The front of a camera head, this part carries its electronics and dark panels; from the tilt axis (x left, y up, z forward) screws hold the main board (±28.5, 22 and 50.5), tilt frame (±22, -17; ±38, 15) and rear cover (±39, 30; ±36, -14) at z 37, the lamp board (±8, 44) at z 54 and the clock board (±29.5, 6) at z 50.6. Panels 1.5 mm thick lie flush on 0.1 mm tape over face and crown, with a display that needs 52 x 20.6 clear at y 6, a 14.6 lens bezel at y 28, a 7 mm sensor sleeve at y 46 and lamps at x ±16.5 and ±21, y 44; a 30 x 20 speaker sits at (-47, 1.5, 27.5), a 6 mm microphone at (-8.7, -12.2), and a slapped key (20 N, 15.4 x 9.4 flange) at x -5, z 35. The cover meets it at z 4, the torso lies 30 below, a 7 x 10 post enters there and stops the tilting shell when the head is level, and 60,000 are made yearly.

The electronics are reached from behind, so the shell is one deep ABS cup, drawn toward the face with 1 degree of draft. Its seam at z 4 keeps the face whole.

Walls are 1.8 mm. Under the panels the surface drops by 1.6 mm for panel and tape, and the inside steps in by as much, so the wall keeps its thickness behind them. The open rim beside the face panel doesn't: there the inside stays at z 57.6 and the outside at z 61, which makes 3.4 mm, and it can sink where it shows. Before the mould is cut, the hollow must run on to z 59.2 behind this rim, up to 1.8 mm from the panel's recess, to bring it back to 1.8 mm. Windows behind the panels free the display, lens, sensor and lamps.

Bosses with rounded feet grow from the front wall to each board's plane. Ribs locate the speaker behind the right grille, and its foam gasket, glued to the wall, holds it. On both sides the slots in the grille's middle go through, with four more at the front of the right one; the rest are dimples 0.35 mm deep. Five open holes among the chin's dimples feed the microphone.

The key lies in a pocket over a ribbed bridge, which takes the slap before the switch does. The bridge's ribs pass close over the main board's edge, which props them. The neck slot widens toward the seam, so the mould shuts on leaning faces.

The part in CadQuery (millimetres):

```python
"""Head shell."""

import math
import cadquery as cq

WALL = 1.8
DRAFT = 0.5
EDGE_R = 3
ROOT_R = 0.5
CORNER_R = 0.9
LAP = 1.5
LIP = 0.8
PLAY, TAPE = 0.2, 0.1  # running clearance a side; adhesive under a panel
GATE_SINK = 0.6
SMALL, LARGE = 2.2, 2.9  # tapping screws
PILOT = {SMALL: 1.7, LARGE: 2.3}
BOSS = {SMALL: 4.4, LARGE: 5.8}
FACE = 61
SEAM = 4
TOP = 62.5
BOTTOM = -26
HALF = 50.5
WIDEST_Y = 16
TOP_CROWN, BOTTOM_CROWN, SIDE_CROWN, TOP_CORNER, BOTTOM_CORNER = 450, 700, 280, 18, 14
FRONT_DRAFT = 1
PANEL = 1.5
FACE_INSET = 6
FACE_LOW = -7
BAND_HALF = 34.3
VISOR_LOW = 32.5
REBATE = PANEL + TAPE
FACE_GATE = (8, 1.3)
INNER_FACE = FACE - REBATE - WALL
LENS_Y = 28
BEZEL_SHANK = 14.6
SENSOR_Y = 46
KEY_AT = (-5, 35)
KEY_SIZE = (13, 7)
CHIN_Y, CHIN_PITCH, CHIN_ROW, CHIN_ENDS, CHIN_FULL_ROWS, CHIN_PLAIN = -9, 2.9, 1.6, (42.1, 42.1, 42.1, 42.1, 41, 40, 38, 36, 32.5), 5, 18
DIMPLE_D, DIMPLE_DEPTH, MIC_AT = 1.3, 0.35, (-3 * CHIN_PITCH, CHIN_Y - 2 * CHIN_ROW)
GRILLE_Y, GRILLE_Z, GRILLE_ROW, GRILLE_PITCH, GRILLE_COUNT, GRILLE_SLOT = 14.2, 49.2, 2.3, 3.6, 13, (2.1, 1.3)
OPEN_ROWS, OPEN_COLUMNS, RIGHT_VENTS = range(3, 9), range(4, 9), [(3, 0), (4, -1), (4, 0), (5, 0)]
SLOT_X = (-7, 4.1)
SLOT_FRONT = 8.55
SLOT_FLARE = 0.9
FLARE_LEANS = (9, 3)
MAIN_Z = 37
MAIN_TOP = 26.5
MAIN_HOLES = [(x, y) for x in (-28.5, 28.5) for y in (-6, 22.5)]
KEY_BRIM = 1.2
KEY_ROOM = 0.8
KEY_STEM_D = 2.2
KEY_STEM = (0, 1.5)
KEY_SEAT = 3.7
BRIDGE_HALF = 4.9
BRIDGE_T = 1.6
LAMP_Z = 54
LAMP_Y = -2
LAMPS_X = (-21, -16.5, 16.5, 21)
LAMP_HOLES, LAMP_WINDOW, LAMP_WINDOW_X = [(-8, LAMP_Y), (8, LAMP_Y)], (15.5, 13), sum(LAMPS_X[2:]) / 2  # each lamp has 50 degrees free all round; the lens sees 40
SENSOR_HOLE = 7.2
CLOCK_Y = 6
CLOCK_Z = 50.6
CLOCK_HOLES = [(-29.5, 0), (29.5, 0)]
DISPLAY_WINDOW = (52, 20.6)
MIC_Z = 58
MIC_D = 6
MIC_H = 2.7
SPEAKER_AT = (-47, 1.5, 27.5)
SPEAKER_SIZE = (30, 20, 4.2)
FRAME_Z = 37
FRAME_HOLES = [(-22, -17), (22, -17), (-38, 15), (38, 15)]
CLOSING_Z, CLOSING = 37, [(-39, 30), (39, 30), (-36, -14), (36, -14)]


def slope(degrees):
    return math.tan(math.radians(degrees))


def drafted(x0, x1, y0, y1, z0, z1, angle=DRAFT):
    """A rectangle raised from z0 to z1; its sides lean in toward z1."""
    plane = cq.Plane(origin=((x0 + x1) / 2, (y0 + y1) / 2, z0), xDir=(1, 0, 0), normal=(0, 0, z1 - z0))
    return cq.Workplane(plane).rect(x1 - x0, y1 - y0).extrude(abs(z1 - z0), taper=angle)


def block(x0, x1, y0, y1, z0, z1):
    return cq.Solid.makeBox(x1 - x0, y1 - y0, z1 - z0, cq.Vector(x0, y0, z0))


def peg(at, d, z0, z1, angle=DRAFT):
    """A round boss or pin that is d across at its tip z1 and grows toward its root z0."""
    length = abs(z1 - z0)
    return cq.Solid.makeCone(d / 2 + length * slope(angle), d / 2, length, cq.Vector(*at, z0), cq.Vector(0, 0, z1 - z0))


def bore(at, d, z0, z1):
    return cq.Solid.makeCylinder(d / 2, abs(z1 - z0), cq.Vector(*at, z0), cq.Vector(0, 0, z1 - z0))


def boss(at, d, wall, tip):
    """A peg that hangs from a wall down to its tip, with a rounded foot."""
    r, length = d / 2, wall - tip
    root = r + length * slope(DRAFT)
    foot, lean = ROOT_R * slope((90 - DRAFT) / 2), math.radians(DRAFT)
    return (
        cq.Workplane("XZ", origin=(*at, wall))
        .moveTo(0, 0.1)
        .lineTo(root + ROOT_R + 0.02, 0.1)
        .lineTo(root + ROOT_R + 0.02, 0)
        .lineTo(root + foot, 0)
        .tangentArcPoint((root - foot * math.sin(lean), -foot * math.cos(lean)), relative=False)
        .lineTo(r, -length)
        .lineTo(0, -length)
        .close()
        .revolve(360, (0, 0, 0), (0, 1, 0))
    )


def pilot(at, screw, mouth, floor):
    """The cored hole for a tapping screw, with its lead-in."""
    d, lead = PILOT[screw], math.copysign(0.3, floor - mouth)
    tip = d + 0.1 - 2 * abs(floor - mouth) * slope(DRAFT)
    return peg(at, tip, mouth, floor).fuse(peg(at, d, mouth, mouth + lead, 45))


def corner_centre(crown_y, crown, radius):
    """The centre of the corner on +X between the side crown and the crown centred at (0, crown_y)."""
    middle, side = cq.Vector(0, crown_y), cq.Vector(HALF - SIDE_CROWN, WIDEST_Y)
    across = side - middle
    d, a, b = across.Length, crown - radius, SIDE_CROWN - radius
    along = (a ** 2 - b ** 2 + d ** 2) / (2 * d)
    off = math.copysign(math.sqrt(a ** 2 - along ** 2), across.y)
    centre = middle + across * (along / d) + cq.Vector(across.y, -across.x) * (off / d)
    return centre.x, centre.y


def bearing(start, end):
    return math.degrees(math.atan2(end[1] - start[1], end[0] - start[0]))


def head_outline(inset, z):
    """The head's section at its seam: four crowns and four corners."""
    bottom, top, side = (0, BOTTOM + BOTTOM_CROWN), (0, TOP - TOP_CROWN), (HALF - SIDE_CROWN, WIDEST_Y)
    low = corner_centre(bottom[1], BOTTOM_CROWN, BOTTOM_CORNER)
    high = corner_centre(top[1], TOP_CROWN, TOP_CORNER)
    a, b, c, d = bearing(bottom, low), bearing(side, low), bearing(side, high), bearing(top, high)
    right = [(low, BOTTOM_CORNER, a, b), (side, SIDE_CROWN, b, c), (high, TOP_CORNER, c, d)]
    left = [((-x, y), r, 180 - end, 180 - start) for (x, y), r, start, end in reversed(right)]
    arcs = right + [(top, TOP_CROWN, d, 180 - d)] + left + [(bottom, BOTTOM_CROWN, 180 - a, 360 + a)]
    edges = []
    for (x, y), r, start, end in arcs:
        half, middle = (end - start) / 2, (start + end) / 2
        arc = cq.Edge.makeCircle(r - inset, angle1=180 - half, angle2=180 + half)
        edges.append(arc.moved(cq.Location(cq.Vector(x, y, z), cq.Vector(0, 0, 1), middle - 180)))
    return cq.Wire.assembleEdges(edges)


def drafted_head(inset, z0, z1):
    """The head's section raised from z0 to z1."""
    sections = [head_outline(inset, z0), head_outline(inset + (z1 - z0) * slope(FRONT_DRAFT), z1)]
    return cq.Workplane(obj=cq.Solid.makeLoft(sections, True))


def front_skin(inset=0, start=SEAM):
    """The head from its seam to its face, inset below the surface."""
    skin = drafted_head(inset + (start - SEAM) * slope(FRONT_DRAFT), start, FACE - inset)
    if inset < EDGE_R - 0.5:
        skin = skin.edges(">Z").fillet(EDGE_R - inset)
    return skin


def band(grow=0):
    """The strip over the crown in which the black panels lie; it narrows toward the seam."""
    return drafted(-BAND_HALF - grow, BAND_HALF + grow, VISOR_LOW + 15, TOP + 5, FACE + 1, SEAM - LAP)


def on_crown(x, z):
    """A plane on the head's top that faces outward."""
    y = TOP - TOP_CROWN + math.sqrt(TOP_CROWN ** 2 - x ** 2) - (z - SEAM) * slope(FRONT_DRAFT)
    return cq.Plane(origin=(x, y, z), xDir=(1, 0, 0), normal=(0, 1, 0))


KEY_PLANE = on_crown(*KEY_AT)


def bridge_section(z, lean):
    under, board = KEY_PLANE.origin.y - KEY_SEAT - BRIDGE_T - 0.2 + lean, LENS_Y + MAIN_TOP + lean
    inner, outer, top, r = BRIDGE_HALF - 1.7 + lean, BRIDGE_HALF - lean, TOP - 3 - lean, ROOT_R + lean
    return (
        cq.Workplane("XY", origin=(KEY_AT[0], 0, z))
        .moveTo(outer, top)
        .lineTo(outer, board)
        .lineTo(inner, board)
        .lineTo(inner, under - r)
        .tangentArcPoint((-r, r))
        .lineTo(r - inner, under)
        .tangentArcPoint((-r, -r))
        .lineTo(-inner, board)
        .lineTo(-outer, board)
        .lineTo(-outer, top)
        .close()
    )


def key_bridge():
    """Runs back from the front wall under the key. Its two ribs pass close over the main board's edge, which props them under a slap."""
    root, tip = INNER_FACE + 0.5, KEY_AT[1] - KEY_SIZE[1] / 2 - 4
    sections = [bridge_section(tip, (root - tip) * slope(DRAFT)), bridge_section(root, 0)]
    return cq.Workplane(obj=cq.Solid.makeLoft([s.val() for s in sections], True))


def key_pocket():
    """A window that keeps the key's flange, down to the bridge, and the guide for its stem."""
    place = cq.Location(KEY_PLANE)
    return (
        cq.Workplane(KEY_PLANE)
        .ellipse(KEY_SIZE[0] / 2 + KEY_BRIM + KEY_ROOM, KEY_SIZE[1] / 2 + KEY_BRIM + KEY_ROOM)
        .extrude(-KEY_SEAT)
        .union(bore(KEY_STEM, KEY_STEM_D + 2 * PLAY + 0.1, -KEY_SEAT, -KEY_SEAT - BRIDGE_T - 0.2).moved(place))
        .union(peg(KEY_STEM, KEY_STEM_D + 2 * PLAY, -KEY_SEAT, -KEY_SEAT - 0.35, 45).moved(place))
    )


def head_room():
    """The hollow of the head shell, whose wall steps inward under the panels."""

    def front_or_step(e):
        c = e.Center()
        front = abs(c.z - INNER_FACE) < 0.1 and c.y > FACE_LOW
        step = e.Length() > 40 and abs(c.x) > BAND_HALF and c.y > TOP - 5
        return front or step

    start = SEAM - 2
    under_panels = drafted_head(WALL + REBATE + (start - SEAM) * slope(FRONT_DRAFT), start, INNER_FACE + 1)
    return (
        front_skin(WALL, start)
        .cut(band(WALL))
        .union(under_panels)
        .cut(block(-HALF, HALF, FACE_LOW - WALL, TOP, INNER_FACE, FACE))
        .cut(block(-HALF, HALF, BOTTOM, TOP, start - 1, SEAM - 1))
        .edges()
        .filter(front_or_step)
        .fillet(CORNER_R)
        .cut(key_bridge())
    )


def chin_dimples():
    spots = []
    for row, end in enumerate(CHIN_ENDS):
        plain = CHIN_PLAIN + (row - CHIN_FULL_ROWS) * CHIN_PITCH / 2 if row >= CHIN_FULL_ROWS else 0
        across = [(k + row % 2 / 2) * CHIN_PITCH for k in range(-20, 20)]
        spots += [(x, CHIN_Y - row * CHIN_ROW) for x in across if plain <= abs(x) <= end]
    return [peg(at, DIMPLE_D - 0.3, FACE + 0.1, FACE - DIMPLE_DEPTH, 25) for at in spots]


def grille_cuts():
    """Staggered dimples on both sides; those in the middle go through, and four more at the front of the right side."""
    cut = cq.Workplane("ZY", origin=(2 * WALL, 0, 0)).slot2D(*GRILLE_SLOT).extrude(4 * WALL).val()
    skin = front_skin().val()
    cuts = []
    for row in range(GRILLE_COUNT):
        y, stagger = GRILLE_Y - row * GRILLE_ROW, (row + 1) % 2
        ray = cq.Edge.makeLine(cq.Vector(0, y, GRILLE_Z), cq.Vector(HALF + 5, y, GRILLE_Z))
        side_x = max(v.X for v in ray.intersect(skin).Vertices())
        for side, vents in ((1, []), (-1, [column for r, column in RIGHT_VENTS if r == row])):
            for column in sorted({*range(GRILLE_COUNT - stagger), *vents}):
                z, through = GRILLE_Z - (column + stagger / 2) * GRILLE_PITCH, column in vents or (row in OPEN_ROWS and column in OPEN_COLUMNS)
                x = side_x + (GRILLE_Z - z) * slope(FRONT_DRAFT) + (0 if through else 2 * WALL - DIMPLE_DEPTH)
                cuts.append(cut.moved(cq.Location(cq.Vector(side * x, y, z))))
    return cuts


def head_bosses():
    """Place, screw and end of each boss on the front wall."""
    return ([((x, y + LENS_Y), SMALL, MAIN_Z) for x, y in MAIN_HOLES] + [((x, y + SENSOR_Y), SMALL, LAMP_Z) for x, y in LAMP_HOLES]
            + [((x, y + CLOCK_Y), SMALL, CLOCK_Z) for x, y in CLOCK_HOLES] + [(at, LARGE, FRAME_Z) for at in FRAME_HOLES] + [(at, LARGE, CLOSING_Z) for at in CLOSING])


def head_step():
    """The step in the shell's rim for the back's tongue."""
    return drafted_head(LIP - 0.02, SEAM - 1, SEAM + LAP + 0.3).cut(band(0.5))


def microphone_seat():
    """A pocket with a shoulder, and the air in front of the capsule."""
    return bore(MIC_AT, MIC_D + 0.1, MIC_Z - MIC_H, MIC_Z).fuse(bore(MIC_AT, MIC_D - 0.6, MIC_Z, FACE - WALL + 0.4))


def gate_sink():
    """A recess in the shell's rebate for what the moulding gate leaves on the back of the face panel."""
    half = FACE_GATE[0] / 2 + 1
    return drafted(-half, half, FACE_LOW + 0.05, CLOCK_Y, FACE - PANEL, FACE - REBATE - GATE_SINK, 1)


def neck_slot():
    """Open toward the seam."""
    return drafted(SLOT_X[0] - SLOT_FLARE, SLOT_X[1] + SLOT_FLARE, BOTTOM - 2, BOTTOM + 5, SEAM - 1, SLOT_FRONT, FLARE_LEANS[0])


def panel_rebate():
    """The recess for the panels on the face and over the crown."""
    face = (
        cq.Workplane(obj=cq.Solid.extrudeLinear(head_outline(FACE_INSET, INNER_FACE), [], cq.Vector(0, 0, 5)))
        .cut(block(-HALF, HALF, BOTTOM, FACE_LOW, INNER_FACE - 1, FACE + 5))
    )
    return front_skin(-1, SEAM - 1).cut(front_skin(REBATE, SEAM - 1)).intersect(band().union(face))


def speaker_ribs():
    x, y, z = SPEAKER_AT
    ribs = drafted(-HALF, x + SPEAKER_SIZE[2], y - 0.65, y + 0.65, FACE - 1, z + SPEAKER_SIZE[0] / 2 + 0.1)
    for side in (-1, 1):
        rail = y + side * (SPEAKER_SIZE[1] / 2 + 1.1)
        ribs = ribs.union(drafted(-HALF, x + SPEAKER_SIZE[2], rail - 0.85, rail + 0.85, FACE - 1, z - SPEAKER_SIZE[0] / 4))
    return ribs.intersect(front_skin(WALL - 0.1))


def is_rail_root(e):
    """The long edges where the speaker's two rails meet the side wall."""
    c = e.Center()
    return c.x < SPEAKER_AT[0] + 2 and abs(c.y - SPEAKER_AT[1]) < SPEAKER_SIZE[1] / 2 + 2.5 and e.BoundingBox().zlen > 30


def windows():
    """Windows behind the dark panels."""
    depth = WALL + 1
    display = cq.Workplane("XY", origin=(0, CLOCK_Y, INNER_FACE)).rect(*DISPLAY_WINDOW).extrude(depth).edges("|Z").fillet(1)
    lamp = cq.Workplane("XY", origin=(0, SENSOR_Y + LAMP_Y, INNER_FACE)).rect(*LAMP_WINDOW).extrude(depth).edges("|Z").fillet(4.5)
    return (
        display
        .union(bore((0, LENS_Y), BEZEL_SHANK + 2 * TAPE, INNER_FACE, INNER_FACE + depth))
        .union(bore((0, SENSOR_Y), SENSOR_HOLE, INNER_FACE, INNER_FACE + depth))
        .union(lamp.translate((-LAMP_WINDOW_X, 0, 0)))
        .union(lamp.translate((LAMP_WINDOW_X, 0, 0)))
    )


def make_head_shell():
    shell = (
        front_skin()
        .cut(head_room())
        .union(speaker_ribs())
        .edges()
        .filter(is_rail_root)
        .fillet(ROOT_R - 0.1)
        .cut(panel_rebate())
        .cut(head_step())
        .cut(neck_slot())
        .cut(key_pocket())
        .cut(gate_sink())
    )
    for at, screw, end in head_bosses():
        root = INNER_FACE if at[1] > FACE_LOW else FACE - WALL
        floor = FACE - PANEL if end == LAMP_Z else min(INNER_FACE + 1, end + 9 * PILOT[screw])
        shell = shell.union(boss(at, BOSS[screw], root, end)).cut(pilot(at, screw, end, floor))
    # the microphone's seat, and five dimples that go through
    shell = shell.union(boss(MIC_AT, MIC_D + 2.4, FACE - WALL, MIC_Z - MIC_H)).cut(microphone_seat())
    holes = [bore((MIC_AT[0] + i * CHIN_PITCH / 2, MIC_AT[1] + j * CHIN_ROW), DIMPLE_D - 0.4, FACE - WALL, FACE) for i, j in ((0, 0), (1, 1), (1, -1), (-1, 1), (-1, -1))]
    return (
        shell
        .cut(cq.Compound.makeCompound(holes))
        .cut(windows())
        .cut(cq.Compound.makeCompound(chin_dimples() + grille_cuts()))
    )


result = make_head_shell()
```
